A 4 mm hull side is too thin to carry a wheel bearing. Design the reinforcement welded inside it. The datum is the axle's centre on the side plate's inner face: x up, y along the hull, z inward.

- The bearing housing comes from outside through a 204 mm window. It has a 190 mm flange, a 119.9 mm spigot and six M12 screws on 150 mm, the first 30° from x. An O-ring of up to 178 mm outside diameter seals under the flange.
- An M16 bolt at x 140 holds the gearbox's torque arm and pulls 4.8 kN.
- Locating pins of 9 mm come through the side at x 70, y ±90.
- The hull floor is at x -152, and frames stand at y ±126. The frame nearer the hull's end bends away from the axle at the top, into a shelf at x 130.

The wheel brings a 1.8 kN m tilting moment. The housing's seat must be true in the finished, welded hull. Twelve a year.

The tilting moment puts about 2 x 1,830/(6 x 0.075) = 8.1 kN on the most loaded M12 screw. The 4 mm side would give it only two turns of thread, so I use 12 mm S355 plate and tap it through.

The plate is laser cut to fill the space between floor and frames, so it can be welded to all of them and passes the moment on. Above, it narrows towards the torque arm's 16.5 mm bolt hole.

Welding will pull it out of flat. A 194 mm seat, 1 mm deep, is therefore machined afterwards through the window. The seat is wider than the flange and its O-ring, and 11 mm of thread remains. Four 9.5 mm holes hold the plate while its 120 mm bore and threads are machined in the shop, and the upper two then slip over the side's pins.

The model, in build123d:

```python
"""Drive pad."""

import math
from build123d import *

TYRE_D = 710
AXLE_Z = TYRE_D / 2
HULL_BOTTOM = 200
FLOOR_T = 3
PAD_T = 12
FLOOR_Z = HULL_BOTTOM + FLOOR_T
PAD_W, PAD_TOP, PAD_CLIP = 252, 175, 30
PAD_JIG = [(x, y) for x in (-100, 70) for y in (-90, 90)]  # the pad is held by them in the shop; the upper two then take its pins
PAD_SEAT_D = 194
PAD_SEAT_DEEP = 1
SHELF_Z = 485
PIN_SLIP = 9.5
SPIGOT_D = 120
FLANGE_PCD = 150
FLANGE_SCREWS = 6
ARM_L = 140
ARM_BOLT_HOLE = 16.5


def way(degrees):
    return Vector(math.cos(math.radians(degrees)), math.sin(math.radians(degrees)))


def circle_of(diameter, count, start=0):
    return [(p.X, p.Y) for p in (way(start + 360 * k / count) * (diameter / 2) for k in range(count))]


FLANGE_SPOTS = circle_of(FLANGE_PCD, FLANGE_SCREWS, 30)


def pad_blank():
    """Doubles the side plate round an axle; x is up. Here z runs outward from the pad's inboard face, so the side plate lies on z = 12."""
    low, shoulder, half = FLOOR_Z - AXLE_Z, SHELF_Z - AXLE_Z - 40, PAD_W / 2
    edge = [(low, half - PAD_CLIP), (low + PAD_CLIP, half), (shoulder, half), (PAD_TOP, PAD_CLIP)]
    with BuildPart() as pad:
        with BuildSketch():
            Polygon(*[(x, -y) for x, y in edge], *edge[::-1], align=None)
        extrude(amount=PAD_T)
        Hole(SPIGOT_D / 2)
        with Locations(*FLANGE_SPOTS):
            Hole(12 / 2)  # M12
        with Locations((ARM_L, 0)):
            Hole(ARM_BOLT_HOLE / 2)
        with Locations(*PAD_JIG):
            Hole(PIN_SLIP / 2)
    return pad.part


with BuildPart() as pad:
    add(pad_blank())
    with Locations((0, 0, PAD_T)):
        Hole(PAD_SEAT_D / 2, PAD_SEAT_DEEP)

result = pad.part
```
